This housing joins a robot's forearm to its tilting wrist. Origin: wrist centre; x back to the forearm, z along the tilt axis, y across.

- Forearm face at x = 125: M6 threads at y = ±40, z = 39 and 92; 6 mm dowels at y = ±36, z = 64.
- Tilt bearing 35 x 95 x 15, z = 61 to 76, eight M4 on 83, put in from high z. Below it a seal 55 x 72 x 8. The wrist turns below z = 51, ahead of x = 110.
- Two ring gears, 95 across, up to z = 104.
- Two pinion shafts along x, at (y, z) = (15.5, 88.5) and (-15.5, 91). Each has a needle cup 22 x 12 at x = 60 to 72, a bearing 24 x 5 at 113 to 118, then a seal 24 x 7.
- Cover: face at z = 101, ten M3 on 106.

Keep within 62 of the tilt axis ahead of it, and below z = 115. Peak tilt torque 75 N m; 10 kg payload. 1,500 a year.

The gears need one stiff body with two square bore directions, light at the arm's end. A sand casting in A356, milled in three set-ups, gives that; its core leaves the gear room open at the top.

The floor, z = 52 to 61, is 9 thick. It takes the bearing's M4 threads over its full depth and stops 1 above the turning wrist. Sand casting can put an underside left as cast about 1 too low, which uses up the whole gap, so the wrist may rub. The casting therefore has 2 more metal there, which is milled off to z = 52 in the set-up from below, in one cut that runs back to the flange. The tilt bearing's 95 seat opens to 97 above, so the bearing drops in freely.

Both shaft bores are cut from the forearm face in one clamping, which keeps them parallel. Each steps from 24 for seal and ball bearing to 22, which guides the needle cup, then to 21.96 for its last 12, which holds it. About 9 of metal stands between the two cups.

At the forearm the casting becomes a flange with 13 under each M6 head. It is milled free below, and two pockets reach the upper screws. The 75 N m then pulls each screw of a pair by only 75 / 0.08 / 2 = 470 N.

CAD program (build123d, mm):

```python
"""Wrist gearbox."""

from dataclasses import dataclass, replace
from functools import cache
from math import acos, ceil, cos, degrees, pi, radians, sin, sqrt, tan
from build123d import *

FOREARM_LENGTH = 1040
PITCH = {3: 0.5, 4: 0.7, 5: 0.8, 6: 1, 8: 1.25, 10: 1.5, 12: 1.75}
TAP_DRILL = {3: 2.5, 4: 3.3, 5: 4.2, 6: 5, 8: 6.8, 10: 8.5, 12: 10.2}
CLEARANCE = {3: 3.4, 4: 4.5, 5: 5.5, 6: 6.6, 8: 9, 10: 11, 12: 13.5, 16: 18}
COUNTERBORE = {3: 6.5, 4: 8, 5: 10, 6: 12, 8: 15, 10: 18, 12: 21, 16: 36}
NEEDLE_BEARING_OD = 22  # outside diameter, once pressed in
NEEDLE_BEARING_SEAT = 21.96  # 22 R7, the seat of a drawn cup HK1612 in light metal
NEEDLE_BEARING_L = 12  # width
WASHERS = {"Washer 5x10": (5.3, 10, 1), "Washer 6x22": (6.6, 22, 2), "Spring washer": (10.5, 23, 2), "Shim ring": (20.1, 28, 0.5), "Preload shim": (6.1, 12, 0.5),
           "Washer 10x20": (10.5, 20, 2), "Serrated washer": (5.3, 10, 0.6), "Insulating bush": (4.1, 9, 1.5), "Feeder bush": (6.1, 16, 2),
           **{f"Sealing ring {size}": (size + 0.2, size + 4, 1) for size in (5, 6, 8, 10)}}  # bore, outside, thickness
LEAD_IN = 0.5
DRAFT = 1.5
SLOPE = tan(radians(DRAFT))
X, Y, Z = Vector(1, 0, 0), Vector(0, 1, 0), Vector(0, 0, 1)


def frame(origin, z, x=None):
    """A place whose z points along z."""
    return Plane(origin, x_dir=x if x is not None else Y if abs(z.X) > 0.5 else X, z_dir=z).location


def point(place, *at):
    return (place * Pos(*at)).position


def heading(place, way):
    return point(place, way) - place.position


def polar(radius, angle):
    return radius * cos(radians(angle)), radius * sin(radians(angle))


def evenly(count, start=0.0):
    return [start + 360 * k / count for k in range(count)]


def circle_of(place, diameter, angles, z=0.0):
    return [point(place, *polar(diameter / 2, angle), z) for angle in angles]


def oblong(x0, x1, y0, y1, radius=0):
    return [(x0, y0, radius), (x1, y0, radius), (x1, y1, radius), (x0, y1, radius)]


@dataclass
class Bolts:
    """Like screws. The points lie on the joint face, and way leads from there to the heads.

    Cap screws are of class 12.9. Threads in metal get locking compound, which also seals those that open into a grease room.
    """
    points: list
    way: Vector
    size: int
    length: float
    grip: float  # from the joint face to the heads' seat
    sink: float = 0  # counterbore or spot face above the seat
    through: float = 0  # the tapped hole opens at this depth
    standard: str = "ISO4762"
    washer: str = ""

    @property
    def head(self):
        return self.grip + (WASHERS[self.washer][2] if self.washer else 0)

    @property
    def seat(self):
        return max(COUNTERBORE[self.size], WASHERS[self.washer][1] + 1 if self.washer else 0)

    @property
    def thread(self):
        blind = ceil(self.length - self.head + 1.5 * PITCH[self.size])
        return self.through if 0 < self.through < blind + 6 else blind

    @property
    def depth(self):
        return self.through or self.thread + ceil(2 * PITCH[self.size])

    def moved(self, place):
        return replace(self, points=[point(place, at) for at in self.points], way=heading(place, self.way))

    def within(self, place):
        return self.moved(place.inverse())


@dataclass
class Bore:
    """A stepped bore under a place on its mouth: (diameter, depth), and for a fitting seat its lead-in as a third figure."""
    place: Location
    steps: list


@dataclass
class Facing:
    """A machined flat about a place, with the stock that comes off it."""
    place: Location
    wide: float
    high: float
    stock: float
    radius: float = 10


@dataclass
class Gear:
    module: float
    teeth: int
    start: float
    end: float
    shift: float = 0
    addendum: float = 1
    pressure: float = 20
    backlash: float = 0.04

    @property
    def radius(self):
        return self.module * self.teeth / 2

    @property
    def tip(self):
        return self.radius + (self.addendum + self.shift) * self.module

    @property
    def root(self):
        return self.radius - (1.25 - self.shift) * self.module

    @property
    def base(self):
        return self.radius * cos(radians(self.pressure))

    def half_tooth(self, radius):
        """Half the angle, in radians, that a tooth fills at a radius."""
        angle, roll = radians(self.pressure), acos(min(self.base / radius, 1))
        return (pi / 2 + 2 * self.shift * tan(angle) - self.backlash / self.module) / self.teeth + tan(angle) - angle - tan(roll) + roll


@dataclass
class FaceGear:
    """A ring with teeth on its face, for a spur pinion that lies along x at an offset and a height."""
    pinion: Gear
    teeth: int
    offset: float
    height: float
    inner: float
    outer: float
    play: float = 0.015  # all that the mesh has, set by the ring's shim
    root_radius: float = 0.5

    @property
    def ratio(self):
        return self.teeth / self.pinion.teeth

    @property
    def top(self):
        return self.height - self.pinion.root - 0.15 * self.pinion.module

    def flank(self, x, z, side):
        """The y of the flank that the pinion generates. In each plane across it, the pinion rolls as on a rack."""
        plane = x
        for _ in range(6):
            pitch = max(plane / self.ratio, 1.08 * self.pinion.base)
            angle = acos(self.pinion.base / pitch)
            along = (self.height - pitch - z) / sin(angle)
            turn = side * (along / self.pinion.base - self.pinion.half_tooth(pitch)) / self.ratio
            contact = Vector(plane, self.offset + side * along * cos(angle)).rotate(Axis.Z, -degrees(turn))
            plane += x - contact.X
        return contact.Y + side * self.play / 2

    @property
    def floor(self):
        return self.height - self.pinion.tip - 0.25 * self.pinion.module

    def stations(self, count):
        """Places along a tooth space, from before its toe to beyond its heel."""
        toe, heel = (sqrt(radius ** 2 - (abs(self.offset) - 2 * way) ** 2) + 0.2 * way for radius, way in ((self.inner, -1), (self.outer, 1)))
        return [toe + (heel - toe) * k / (count - 1) for k in range(count)]

    def on_flank(self, x, side, share):
        """A point between the crest (share 0) and the knee (1), where the root's full round begins."""
        crest, low = self.top + 0.05, self.floor + self.root_radius
        narrow, wide = (self.flank(x, z, 1) - self.flank(x, z, -1) for z in (low, crest))
        knee = low + (crest - low) * max(0, (2 * self.root_radius - narrow) / (wide - narrow))
        z = crest + (knee - crest) * share
        return Vector(x, self.flank(x, z, side), z)

    def on_root(self, x):
        return Vector(x, (self.on_flank(x, 1, 1).Y + self.on_flank(x, -1, 1).Y) / 2, self.floor)


@dataclass
class Dowels:
    """Like pins. The points lie on the joint face; each is pressed half its length into the piece below, and way leads to the other."""
    points: list
    way: Vector
    across: float
    length: float

    @property
    def depth(self):
        return self.length / 2 + 0.5

    def moved(self, place):
        return replace(self, points=[point(place, at) for at in self.points], way=heading(place, self.way))

    def within(self, place):
        return self.moved(place.inverse())


HERE = Location()
MARK_DEPTH = 0.8  # a zero mark is a 90 degree groove; the two of a joint lie in line at its zero


def zero_mark(place, start, end, angle=0):
    """A mark along a radius of a face: the place of its inner end, and its length."""
    return place * Rot(0, 0, angle) * Pos(start, 0), end - start


J4_PINION = Gear(1, 12, 99, 110, 0.7, 0.8, backlash=0)
BULKHEAD = 900
FOREARM_END = 915
BEAM_INNER = -24
BEAM_OUTER = -100
HALF_HEIGHT = 51
HEAD_RADIUS, HEAD_INNER, HEAD_PARTING, HEAD_FACE, HEAD_OUTER, NECK = 58, 52, 76, 101, 109, FOREARM_LENGTH - FOREARM_END
J5_BEARING = (35, 95, 61, 76)
WRIST_PINION = replace(J4_PINION, start=36.5, end=46.5)
WRIST_OFFSET = 15.5
J5_RING = FaceGear(WRIST_PINION, 75, WRIST_OFFSET, 88.5, 41, 47.5)
J6_RING = replace(J5_RING, height=-91)  # it faces the J5 ring
J5_LINE = frame((0, WRIST_OFFSET, J5_RING.height), X, -Z)  # the pinions' axes in the head; z runs back along the forearm
J6_LINE = frame((0, -WRIST_OFFSET, -J6_RING.height), X, -Z)
LINES = {"J5": J5_LINE, "J6": J6_LINE}
PINION_BEARINGS = (60, NECK - 12)  # the needles take the tooth force; the ball bearing locates, between its shoulder and the seal
NEEDLE_FLOOR = NECK - PINION_BEARINGS[0]  # the bore guides the cup down to its seat, and is tight only there
PINION_BORES = [Bore(line * Pos(0, 0, NECK), [(24, NECK - PINION_BEARINGS[1], LEAD_IN), (NEEDLE_BEARING_OD, NEEDLE_FLOOR - NEEDLE_BEARING_L, 0), (NEEDLE_BEARING_SEAT, NEEDLE_FLOOR, 0), (17, NECK - 36)])
                for line in LINES.values()]
HEAD_SEAT = Bore(Pos(0, 0, HEAD_FACE + 10), [(2 * HEAD_RADIUS + 3, 10)])
NECK_SEAT = Facing(frame((NECK, 0, 66), X), 112, 94, 6)
HEAD_UNDERSIDE = Facing(frame((NECK - 103, 0, HEAD_INNER), -Z), 180, 130, 30)  # the wrist turns 1 below it; the cut ends at the lower screws' seats
NECK_POCKETS = [Facing(Pos(NECK - 35, side * 46, 85), 44, 30, HEAD_OUTER + 2 - 85, 4) for side in (1, -1)]
HEAD_BORE = Bore(Pos(0, 0, HEAD_FACE), [(97, HEAD_FACE - J5_BEARING[3], LEAD_IN), (J5_BEARING[1], HEAD_FACE - J5_BEARING[2]), (72, HEAD_FACE - HEAD_INNER + 1, LEAD_IN)])
HEAD_BOLTS = Bolts([(NECK, y, z) for y in (-40, 40) for z in (39, 92)], -X, 6, 25, 13, through=FOREARM_END - BULKHEAD)
HEAD_DOWELS = Dowels([(NECK, y, 64) for y in (-36, 36)], -X, 6, 16)
HEAD_COVER_SCREWS = Bolts(circle_of(HERE, 106, evenly(10), HEAD_FACE), Z, 3, 10, 4, 4)
J5_OUTER_BOLTS = Bolts(circle_of(HERE, 83, evenly(8), J5_BEARING[2]), Z, 4, 18, 10.5, 4.5, through=J5_BEARING[2] - HEAD_INNER)
J5_MARKS = [zero_mark(frame((0, 0, HEAD_INNER), -Z), 48, 59, -90), zero_mark(Pos(0, 0, HEAD_INNER - 1), 46, 54, 90)]  # on the head and on the hub


def rounded(corners):
    """For each corner (x, y, radius): where its arc starts, its middle, and where it ends."""
    flat, arcs = [Vector(corner[0], corner[1]) for corner in corners], []
    for k, corner in enumerate(corners):
        here, radius = flat[k], corner[2] if len(corner) > 2 else 0
        back, ahead = (flat[k - 1] - here).normalized(), (flat[(k + 1) % len(flat)] - here).normalized()
        if radius:
            half = radians(back.get_angle(ahead)) / 2
            arcs.append((here + back * (radius / tan(half)), here + (back + ahead).normalized() * (radius / sin(half) - radius), here + ahead * (radius / tan(half))))
        else:
            arcs.append((here, None, here))
    return arcs


def outline(corners, place=HERE):
    """A face from corners with their radii."""
    arcs, edges = rounded(corners), []
    for (start, middle, end), following in zip(arcs, arcs[1:] + arcs[:1]):
        if middle is not None:
            edges.append(Edge.make_three_point_arc(start, middle, end))
        edges.append(Edge.make_line(end, following[0]))
    return place * Face(Wire(edges))


def at_x(x):
    return Plane.YZ.offset(x).location


def at_y(y):
    return Plane.XZ.offset(-y).location


def at_z(z):
    return Pos(0, 0, z)


def chamfered(profile):
    """A half section (radius, z, chamfer) as the corners of an outline. A negative chamfer is a fillet's radius."""
    flat, points = [Vector(corner[0], corner[1]) for corner in profile], []
    for k, (_, _, *size) in enumerate(profile):
        if size and size[0] > 0:
            points += [(flat[k] + (other - flat[k]).normalized() * size[0], []) for other in (flat[k - 1], flat[(k + 1) % len(flat)])]
        else:
            points.append((flat[k], [-value for value in size]))
    return [(p.X, p.Y, *radius) for k, (p, radius) in enumerate(points) if (p - points[k - 1][0]).length > 1e-6]


def spun(profile):
    return Solid.revolve(outline(chamfered(profile), at_y(0)), 360, Axis.Z)


def turned(profile, place=HERE, mode=Mode.ADD):
    revolve(outline(chamfered(profile), place * at_y(0)), Axis(place.position, heading(place, Z)), mode=mode)


def prism(corners, place, height, mode=Mode.ADD):
    extrude(outline(corners, place), height, dir=heading(place, Z), mode=mode)


def inset(corners, by):
    """The same outline, smaller all round."""
    flat, moved = [Vector(corner[0], corner[1]) for corner in corners], []
    for k, corner in enumerate(corners):
        came, goes = (flat[k] - flat[k - 1]).normalized(), (flat[(k + 1) % len(flat)] - flat[k]).normalized()
        here = flat[k] + Z.cross(came + goes) * (by / (1 + came.dot(goes)))
        radius = corner[2] if len(corner) > 2 else 0
        moved.append((here.X, here.Y, radius and max(radius - by * (1 if came.cross(goes).Z > 0 else -1), 1)))
    return moved


def cast_block(corners, place, below, above, edge=3.0, mode=Mode.ADD, wider=0):
    """A block drafted both ways from its place, with eased edges."""
    levels = [(0, 0)]
    for side, high in ((-1, below), (1, above)):
        if high:
            levels += [(side * (high - edge), (high - edge) * SLOPE), (side * (high - 0.3 * edge), high * SLOPE + 0.3 * edge), (side * high, high * SLOPE + edge)]
    loft([outline(inset(corners, by - wider), place * at_z(z)) for z, by in sorted(levels)], ruled=True, mode=mode)


def bore_profile(bore):
    profile, level = [(0, 0)], 0
    for diameter, depth, *lead_in in bore.steps:
        mouth = [(diameter / 2 + lead_in[0], level), (diameter / 2, level - lead_in[0])] if lead_in else [(diameter / 2, level)]
        profile, level = profile + mouth + [(diameter / 2, -depth)], -depth
    return profile + [(0, level)]


def bored(*bores):
    for bore in bores:
        turned(bore_profile(bore), bore.place, Mode.SUBTRACT)


def faced(*facings):
    for flat in facings:
        prism(oblong(-flat.wide / 2, flat.wide / 2, -flat.high / 2, flat.high / 2, flat.radius), flat.place, flat.stock, Mode.SUBTRACT)


def drilled(profile, points, way):
    tool = spun(profile)
    add([frame(at, way) * tool for at in points], mode=Mode.SUBTRACT)


def tapped(*groups):
    for bolts in groups:
        major, core = bolts.size / 2, TAP_DRILL[bolts.size] / 2
        rest = [(core, -bolts.thread), (core, -bolts.depth), (0, -bolts.depth - 0.6 * core)] if bolts.depth > bolts.thread else [(0, -bolts.thread)]
        drilled([(0, 0), (major, 0), (major, -bolts.thread), *rest], bolts.points, bolts.way)


def cleared(*groups):
    for bolts in groups:
        hole, seat = CLEARANCE[bolts.size] / 2, bolts.seat / 2
        shank = [(hole, 0), (hole, bolts.grip)] if bolts.grip else []
        head = [(seat, bolts.grip), (seat, bolts.grip + bolts.sink)] if bolts.sink else []
        drilled([(0, 0), *shank, *head, (0, bolts.grip + bolts.sink)], bolts.points, bolts.way)


def dowelled(points, way, diameter, depth):
    drilled([(0, 0), (diameter / 2, 0), (diameter / 2, -depth), (diameter / 2 - 0.1, -depth), (diameter / 2 - 0.1, -depth - 1), (0, -depth - 1 - 0.3 * (diameter - 0.2))], points, way)


def pinned(dowels, side=1):
    """The reamed holes in the piece that holds the pins, or with side -1 in its mate."""
    dowelled(dowels.points, dowels.way * side, dowels.across, dowels.depth)


def scribed(*marks):
    for place, length in marks:
        prism([(0, -MARK_DEPTH), (2, 2 - MARK_DEPTH), (-2, 2 - MARK_DEPTH)], place * at_x(0), length, Mode.SUBTRACT)


@cache
def gearbox_skin():
    rim, end = HEAD_RADIUS + 0.5, NECK + 5
    with BuildPart() as skin:
        cast_block([(-rim, -rim, HEAD_RADIUS), (14, -rim, 58), (66, -46, 70), (end, -48, 3), (end, 48, 3), (66, 46, 70), (14, rim, 58), (-rim, rim, HEAD_RADIUS)],
                   at_z(HEAD_PARTING), HEAD_PARTING + 2 - HEAD_INNER, HEAD_FACE + 2 - HEAD_PARTING, 2)  # 2 to mill off, below and above
        cast_block(oblong(44, end - 0.5, -38, 38, 6), at_z(HEAD_PARTING), 0, HEAD_OUTER + 1 - HEAD_PARTING, 3)
        cast_block(oblong(NECK - 15, end + 0.5, -HALF_HEIGHT, HALF_HEIGHT, 4), at_z(HEAD_PARTING), HEAD_PARTING + BEAM_INNER - 1, -BEAM_OUTER - HEAD_PARTING, 2)
    return skin.part


def gearbox_room():
    return spun([(0, HEAD_INNER - 20), (32, HEAD_INNER - 20), (33, J5_BEARING[2] + 2.5), (44, J5_BEARING[2] + 2.5), (45.5, HEAD_PARTING), (44, HEAD_OUTER + 20), (0, HEAD_OUTER + 20)])


with BuildPart() as gearbox:
    add(gearbox_skin())
    add(gearbox_room(), mode=Mode.SUBTRACT)
    faced(NECK_SEAT, HEAD_UNDERSIDE, *NECK_POCKETS)
    bored(HEAD_SEAT, HEAD_BORE, *PINION_BORES)
    cleared(HEAD_BOLTS)
    pinned(HEAD_DOWELS, -1)
    tapped(J5_OUTER_BOLTS, HEAD_COVER_SCREWS)
    scribed(J5_MARKS[0])

result = gearbox.part
```
